Two of these give a toggle switch its three kept positions, so we need 400,000 a year. Each moves up and down in a sliding guide and is pressed against a notched zinc roof.

Take the guide's floor as zero. The guide is 7.1 mm deep, 5.65 x 2.3 mm at its mouth and about 5.5 x 2.2 mm at the floor. The notches' flanks lie at 35 degrees and would meet at 8.95 mm, but their roots are rounded to R0.3. The rounded crests between them come down to 7.39 mm.

A coil spring, 2.6 mm across, stands on the floor in the guide's centre, in a round bore that widens the guide there to 2.9 mm at the mouth and grips the spring's lowest coil. It must be 6.34 mm long when the plunger is seated, pushing with 3.9 N, rising to 6 N on the crest. Spring and plunger should stay together while the slider is handled. Greased, -30 to 65 °C.

The plunger rubs on zinc at every stroke, so it is acetal. It is one thickness throughout, 2 mm, and is moulded lying flat.

The nose radius is 0.5 mm, larger than the notch's R0.3 root, so it rests on both flanks and centres without play. The faces behind the nose slope at 45 degrees, steeper than the 35 degree flanks, so only the radius touches.

The spring is wider than the plunger is thick. The body is therefore a fork, 5.4 mm long for guidance against tipping, whose legs straddle the spring. Seated, the legs end 1.74 mm above the floor; the crest pushes them down 1.44 mm, which leaves 0.3 mm.

The fork's root grips the spring's end coil by 0.08 mm over a 0.5 mm land, then opens to 2.9 mm so that the working coils run free.

The model, in FreeCAD:

```python
"""Detent plunger. A chisel nose, centred on the origin and pointing to +y, on a fork that straddles the spring."""

from math import radians, sqrt, tan
import FreeCAD as App
import Part
from FreeCAD import Vector

FLOOR = 0.8
EDGE = 0.3
POCKET_DRAFT = 0.5
PLUNGER_W = 5.4
PLUNGER_T = 2
PLUNGER_L = 5.4
NOSE_R = 0.5
NOSE_H = 1.2
SPRING_PLAY, SPRING_GRIP = 0.3, 0.08              # a seat clears the working coils and grips the end coil, so that nothing drops out at assembly
GRIP_L, GRIP_LEAD = 0.5, 0.5                      # the land that grips, at a seat's floor, and its lead-in
DETENT_SPRING = dict(wire=0.35, outer=2.6, active_coils=9, free_length=9)

apex, foot, seat = NOSE_R * sqrt(2), -NOSE_H - PLUNGER_L, -NOSE_H - FLOOR
grip, mouth = (DETENT_SPRING["outer"] - SPRING_GRIP) / 2, (DETENT_SPRING["outer"] + SPRING_PLAY) / 2
side = [(grip, seat), (grip, seat - GRIP_L), (mouth, seat - GRIP_L - GRIP_LEAD), (mouth, foot),
        (PLUNGER_W / 2 - PLUNGER_L * tan(radians(POCKET_DRAFT)), foot), (PLUNGER_W / 2, -NOSE_H), (apex + NOSE_H, -NOSE_H)]

outline = side + [(0, apex)] + [(-x, y) for x, y in reversed(side)]
points = [Vector(x, y, -PLUNGER_T / 2) for x, y in outline]
plunger = Part.Face(Part.makePolygon(points + points[:1])).extrude(Vector(0, 0, PLUNGER_T))


def upright_edges(shape):
    return [e for e in shape.Edges if e.BoundBox.ZLength > PLUNGER_T / 2]


corners = [e for e in upright_edges(plunger)
           if e.CenterOfMass.y < foot + 0.01 or abs(e.CenterOfMass.x) > PLUNGER_W / 2 - 0.01]
plunger = plunger.makeFillet(EDGE, corners)
nose = [e for e in upright_edges(plunger) if e.CenterOfMass.y > apex - 0.01]
plunger = plunger.makeFillet(NOSE_R, nose)

result = plunger
Part.show(result)
```
